- Right-hand nose bumper of an indoor drone. It meets walls before the cameras do, and holds one damper of the sprung camera head.
- Datum (mm): between the four rotors, z 0 at the ground, nose toward −y; this side is −x.
- Spine: side face at x −16.5, z 41.5 to 54, leaning 1.5° inward going up; tapped M2 at y −59.6 and −73.6, z 47.
- Nose deck: end face at x −22.3, with a screw pilot at y −95, z 51.6.
- Damper: neck 2.6 across and 1.8 long at (−22.4, −130.8); its ball hangs under z 44.
- Keep clear: top cover, from z 54 up and from y −63.4 rearward, out to x −18.4; tilting camera, out to x −17.5; navigation camera, outboard of x −27.6, with its foremost point at y −136.2; camera head below z 47.5; guard rim, z 41 at y −86 rising to 45 at y −99.
- Load: 50 N rearward on the front end, near z 49.
- Indoors; 3,000 a year.

The part must take a 50 N knock ahead of the lenses and bend rather than crack, so it is moulded in glass-filled nylon.

It is a 2.8 mm strip on edge. It lies flat on the spine, steps outboard to meet the nose deck at x −22.3, and runs forward past the tilting camera to y −141.7, 5.5 mm ahead of the navigation camera's foremost point. The lower edge rises to about z 50 over the camera head.

Over the camera head the strip is only 7 to 7.4 mm high. At the rear of this stretch the knock acts 3.9 mm below its middle and 2 mm to the side: 8 + 10 + 2 ≈ 20 MPa if the strip stayed straight. But it stands free for 43 mm ahead of the nose deck, and with the 6,000 MPa stiffness of moist nylon it buckles at π² × 6,000 × 13 / (4 × 43²) ≈ 100 N. So 50 N about doubles the sideways bending: 8 + 20 + 2 ≈ 30 MPa, which this nylon, good for about 100 MPa when moist, still bears easily.

A tab 2 mm thick holds the damper; against a 1.8 mm neck it squeezes the rubber by 0.2 mm. Countersunk holes keep the screw heads flush; the deck screw sits in a recess 0.4 mm deep. The damper's eye is drilled after moulding.

CAD program (build123d, mm):

```python
"""Cheek right."""

import functools
import math
from collections import namedtuple
from build123d import *

CUT, KEEP = Mode.SUBTRACT, Mode.INTERSECT
CAST_DRAFT = 1.5
FLOOR_Z = 41.5
TOP_Z = 57
NECK_X = 16.5
TUB_FRONT = -78
CHEEK_SCREWS = [(-59.6, 47), (-73.6, 47)]
CHEEK_T = 2.8
CHEEK_RUN = [(-50, 16), (-76.5, 16), (-88.5, 22.3), (-99, 22.3), (-145, 19.8)]
CHEEK_EDGE = [(-56.4, 43, 2), (-56.4, 53.8, 1), (-63.6, 53.8), (-63.6, TOP_Z), (-137, TOP_Z, 2), (-142, 49.4, 1.5), (-140.8, 47.4, 1.5),
              (-133.6, 44), (-133.2, 50, 1), (-103, 49.6, 6), (-86.5, 43, 4)]
DECK_SCREW = (-95, 51.6)
DECK_RECESS = (3.3, 2.9, 0.4)
DAMPER_NECK = 2.6
DAMPER_GRIP = 2
FRONT_DAMPER = (22.4, -130.8)
EYE_Z = 44
Hole = namedtuple("Hole", "at along d depth tap thread sink ream", defaults=(0, 0, 0, 0))
UP = (0, 0, 1)
SINK = {1.6: 3.1, 2: 4.5, 2.5: 5.6}


def slope(degrees):
    return math.tan(math.radians(degrees))


def spot(u, v, w, axis):
    """The point (u, v) of a section at w along the axis. X: (y, z); Y: (x, z); Z: (x, y)."""
    return Vector({"X": (w, u, v), "Y": (u, w, v), "Z": (u, v, w)}[axis])


def rect(u0, u1, v0, v1, r=0):
    return [(u0, v0, r), (u1, v0, r), (u1, v1, r), (u0, v1, r)]


def centred(half, r, by=0):
    return rect(-half[0] - by, half[0] + by, -half[1] - by, half[1] + by, r)


def sketch(corners, at=0, axis="Z"):
    """A face from corners (u, v) or (u, v, radius)."""
    points, turns = [spot(c[0], c[1], at, axis) for c in corners], []
    for k, (p, c) in enumerate(zip(points, corners)):
        r = c[2] if len(c) > 2 else 0
        a, b = (points[k - 1] - p).normalized(), (points[(k + 1) % len(points)] - p).normalized()
        half = math.radians(a.get_angle(b)) / 2
        turns.append((p + a * (r / math.tan(half)), p + (a + b).normalized() * (r / math.sin(half) - r), p + b * (r / math.tan(half))) if r else (p,))
    edges = []
    for turn, following in zip(turns, turns[1:] + turns[:1]):
        if len(turn) == 3:
            edges.append(Edge.make_three_point_arc(*turn))
        if (following[0] - turn[-1]).length > 1e-6:
            edges.append(Edge.make_line(turn[-1], following[0]))
    return Face(Wire(edges))


def prism(corners, start, end, draft=0, axis="Z", mode=Mode.ADD):
    """Extrudes the outline from start to end, narrowing by the draft."""
    way, face = spot(0, 0, end - start, axis), sketch(corners, start, axis)
    if face.normal_at().dot(way) < 0:
        face = sketch(corners[::-1], start, axis)
    return extrude(face, way.length, dir=way.normalized(), taper=draft, mode=mode)


def turned(profile, at=(0, 0, 0), along=UP, mode=Mode.ADD):
    """Revolves a profile of (radius, distance along the axis)."""
    return revolve(Plane(at, z_dir=along) * sketch(profile, 0, "Y"), Axis(at, along), mode=mode)


def clearance(at, along, size, depth, sunk=False):
    return Hole(at, along, round(size + 0.2, 1), depth, sink=SINK[size] * sunk)


def bore(holes):
    """Cuts drilled, tapped and countersunk holes; depth is that of the full diameter."""
    for h in holes:
        r = (h.ream or h.d) / 2
        mouth = [(h.sink / 2 + 1, -1), (r, h.sink / 2 - r)] if h.sink else [(h.tap / 2, -1), (h.tap / 2, h.thread), (r, h.thread)] if h.tap else [(r, -1)]
        turned([(0, -1), *mouth, (r, h.depth), (0, h.depth + r * slope(31))], h.at, h.along, CUT)


CHEEK_X, DECK_X = CHEEK_RUN[0][1] + CHEEK_T, CHEEK_RUN[2][1]
DECK_HEAD_X = DECK_X + CHEEK_T - DECK_RECESS[2]
EYE_HOLE = Hole((*FRONT_DAMPER, EYE_Z), UP, DAMPER_NECK, 3)


def cheek_run(out):
    return [(x + out, y, 0 if k in (0, 4) else 3) for k, (y, x) in enumerate(CHEEK_RUN)]


@functools.cache
def make_cheek_left(machined=True):
    with BuildPart() as cheek:
        prism(CHEEK_EDGE, 10, 30, axis="X")
        prism(cheek_run(0) + cheek_run(CHEEK_T)[::-1], 40, 60, mode=KEEP)
        prism([(10, FLOOR_Z), (NECK_X, FLOOR_Z), (NECK_X - 17 * slope(CAST_DRAFT), FLOOR_Z + 17), (10, FLOOR_Z + 17)], TUB_FRONT, -50, axis="Y", mode=CUT)
        x, y = FRONT_DAMPER
        prism([(x - 2.8, y - 3.4), (x + 2.8, y - 3.4, 1.5), (x + 2.8, y + 2.7, 2), (x - 2.8, y + 2.7, 2)], EYE_Z, EYE_Z + DAMPER_GRIP)
        bore(clearance((CHEEK_X, y, z), (-1, 0, 0), 2, 4, True) for y, z in CHEEK_SCREWS)
        prism([(DECK_SCREW[0] + y, DECK_SCREW[1] + z, r) for y, z, r in centred(DECK_RECESS, 1.4)], DECK_X + CHEEK_T, DECK_HEAD_X, 10, "X", CUT)
        bore([clearance((DECK_HEAD_X, *DECK_SCREW), (-1, 0, 0), 2, 4, True)])
        if machined:
            bore([EYE_HOLE])
    return cheek.part


shape = make_cheek_left()

with BuildPart() as other:
    add(shape)
    mirror(about=Plane.YZ, mode=Mode.REPLACE)

result = other.part
```
